Behind a platform scale, an arm carries the column for the display. Datum: the floor under the platform's centre; y forward, z up, in mm.
- Base: a flat face at z 42 looks down on the arm, from y -180 back to y -250. Ahead of y -180 the base reaches lower. M8 screws come from below at (±28, -198) and (±28, -238).
- Column: a 35 mm tube, upright at (0, -360), with its lower end at z 37. It must lift out with hand tools and not rock.
- Cable: 4.4 mm, with an 18.4 mm plug. It enters from above at (0, -220) and rises inside the column. It needs an M4 clip screw at (4, -275), from below at z 33.
- The moving pan's edge hangs at y -260, down to z 67.
- Load: 50 N in any direction at z 845.
- Damp; 20,000 a year.

50 N at z 845 puts 50 x 0.80 = 40 Nm into the joint at the base. The screw rows are 40 mm apart, so each screw sees about 500 N.

A die-casting in A380 gives the arm, socket and bosses in one piece. It is a hollow shell, open underneath, with 4 mm walls and 1.5 degrees of draft. It tapers from 88 mm wide at the base to 55 mm at its rear end. The front lies flat as a tongue under the base's face; only behind y -256 does the top ramp up to z 79, well clear of the pan's edge.

That height gives a socket 42 mm deep, bored to 35.4 mm. Cast solid, it would be 45 mm thick beside 4 mm walls, and would shrink there and leave pores for the bore to open. So a core from above forms it, 34.4 mm at the top and 33 mm at the floor, and the bore takes off only 0.5 to 1.2 mm a side. Two M6 grub screws from the rear, 16 mm apart in height, push the tube against the far wall, which takes out the play. Two ribs run from the socket to the tongue. A hole 20 mm wide at its narrowest lets the plug in, and a hole in the socket's floor leads the cable up.

CAD program (CadQuery, mm):

```python
"""Bracket."""

import math
import cadquery as cq

M8_CLEAR = 9
CAST_WALL = 4
LOWER_Z = 60
SPINE_END = -250
SPINE_H = 18
BRACKET_CLIP_AT = (4, -275, 33)
CLIP_THREAD = 9
CABLE_WAY_Y = -220
COLUMN_Y = -360
COLUMN_D = 35
COLUMN_L = 605
SOCKET_D = 35.4
BRACKET_END, BRACKET_TIP_W, BRACKET_ROOT_W, BRACKET_LOW, BRACKET_TOP = -390, 55, 88, 12, 79
RAMP_YS = (-325, -262)
BRACKET_DRAFT = 1.5
GRUB_ZS = (54, 70)
TONGUE_END, TONGUE_Z = -184, LOWER_Z - SPINE_H
BRACKET_SCREWS = [(x, y) for x in (-28, 28) for y in (-238, -198)]
HINGE_Z = 666
ROOF_Z = -20
ROOF_T = 4
CABLE_HOLE = 20
COLUMN_Z = HINGE_Z + ROOF_Z - ROOF_T - COLUMN_L


def slope(degrees):
    return math.tan(math.radians(degrees))


def posts(points, z, d, h, draft):
    """Round bosses or core pins of diameter d at level z, which taper over the height h (downward if negative)."""
    r = d / 2 - abs(h) * slope(draft)
    post = (
        cq.Workplane("XZ")
        .polyline([(0, z), (d / 2, z), (r, z + h), (0, z + h)])
        .close()
        .revolve(360, (0, 0, 0), (0, 1, 0))
        .val()
    )
    return cq.Workplane("XY").pushPoints(points).eachpoint(lambda loc: post.moved(loc))


def holes(points, z, d, depth):
    """Plain holes from level z downward (upward if the depth is negative)."""
    return posts(points, z, d, -depth, 0)


def slab(w, l, z, h, draft=0, at=(0, 0)):
    """A rectangle at level z, drawn over the height h."""
    return cq.Workplane("XY", origin=(*at, z)).rect(w, l).extrude(h, taper=draft)


def outline(plane, corners, inset):
    """A closed outline through counterclockwise corners (x, y, radius), moved inward by the inset."""
    points = [cq.Vector(x, y) for x, y, _ in corners]
    bends = []
    for i, (_, _, r) in enumerate(corners):
        p = points[i]
        u = (p - points[i - 1]).normalized()
        v = (points[(i + 1) % len(points)] - p).normalized()
        # distance from the corner to the ends of its arc; a sharp corner stays sharp
        t = max(r, inset) * abs(u.cross(v).z) / (1 + u.dot(v))
        start = p - u * t + cq.Vector(-u.y, u.x) * inset
        end = p + v * t + cq.Vector(-v.y, v.x) * inset
        bends.append((start, end, r > inset))
    last = bends[-1][1]
    sketch = plane.moveTo(last.x, last.y)
    for start, end, rounded in bends:
        sketch = sketch.lineTo(start.x, start.y)
        if rounded:
            sketch = sketch.tangentArcPoint((end.x, end.y), relative=False)
    return sketch.close()


def bracket_form(inset):
    tip, root = BRACKET_TIP_W / 2, BRACKET_ROOT_W / 2
    plan = outline(
        cq.Workplane("XY", origin=(0, 0, BRACKET_LOW)),
        [
            (tip, BRACKET_END, 10),
            (root, SPINE_END, 150),
            (root, TONGUE_END, 10),
            (-root, TONGUE_END, 10),
            (-root, SPINE_END, 150),
            (-tip, BRACKET_END, 10),
        ],
        inset,
    )
    side = outline(
        cq.Workplane("YZ"),
        [
            (-420, 0, 0),
            (-160, 0, 0),
            (-160, TONGUE_Z, 0),
            (RAMP_YS[1], TONGUE_Z, 20),
            (RAMP_YS[0], BRACKET_TOP, 20),
            (-420, BRACKET_TOP, 0),
        ],
        inset,
    )
    return (
        plan.extrude(BRACKET_TOP, taper=BRACKET_DRAFT)
        .intersect(side.extrude(root + 1, both=True))
        .faces()
        .filter(lambda f: f.normalAt().z > 0.5)
        .edges()
        .filter(lambda e: abs(e.Center().x) > 1 or not -380 < e.Center().y < -190)
        .fillet(6 - inset)
    )


def bracket_openings():
    """The socket's core, the cable's way into the socket, the screws' holes, and the cable's way in from the base."""
    return [
        posts([(0, COLUMN_Y)], BRACKET_TOP, SOCKET_D - 1, COLUMN_Z + 0.5 - BRACKET_TOP, 1),  # leaves 0.5 to 1.2 a side for the bore, and 0.5 on the floor
        posts([(0, COLUMN_Y)], BRACKET_LOW, 27, COLUMN_Z + 1 - BRACKET_LOW, 3),
        posts(BRACKET_SCREWS, TONGUE_Z - CAST_WALL - 1, M8_CLEAR + 1, CAST_WALL + 1, 5),
        posts([(0, CABLE_WAY_Y)], TONGUE_Z - CAST_WALL - 1, CABLE_HOLE + 0.5, CAST_WALL + 1, 3),
    ]


def bracket_casting():
    inside = posts([(0, COLUMN_Y)], BRACKET_TOP, COLUMN_D + 10, COLUMN_Z - CAST_WALL - BRACKET_TOP, BRACKET_DRAFT)
    inside = inside.union(slab(10.2, 12, BRACKET_TOP, GRUB_ZS[0] - 5 - BRACKET_TOP, 1, at=(0, BRACKET_END + 6)))  # the grub screws' web
    for x in (-13, 13):
        inside = inside.union(
            slab(5.5, TONGUE_END - COLUMN_Y, BRACKET_TOP, BRACKET_LOW + 1 - BRACKET_TOP, 1.2, at=(x, (TONGUE_END + COLUMN_Y) / 2 + 14))
        )
    x, y, z = BRACKET_CLIP_AT
    inside = inside.union(posts([(x, y)], z + 18, 11, -18, 3)).union(slab(26, 5, z + 18, -18, 3, at=(0, y)))  # the clip's boss, tied to both ribs
    room = bracket_form(CAST_WALL).cut(inside)
    casting = bracket_form(0).cut(room)
    for opening in bracket_openings():
        casting = casting.cut(opening)
    return casting


bracket = (
    bracket_casting()
    .cut(holes([(0, COLUMN_Y)], BRACKET_TOP, SOCKET_D, BRACKET_TOP - COLUMN_Z))
    .cut(posts([(0, COLUMN_Y)], BRACKET_TOP, SOCKET_D + 2, -1.5, 45))
)
for d, depth in ((4, CLIP_THREAD), (3.3, CLIP_THREAD + 2)):
    bracket = bracket.cut(holes([BRACKET_CLIP_AT[:2]], BRACKET_CLIP_AT[2], d, -depth))
grubs = (
    cq.Workplane("XZ", origin=(0, COLUMN_Y, 0))
    .pushPoints([(0, z) for z in GRUB_ZS])
    .circle(3)
    .extrude(COLUMN_Y - BRACKET_END)
)

result = bracket.cut(grubs)
```
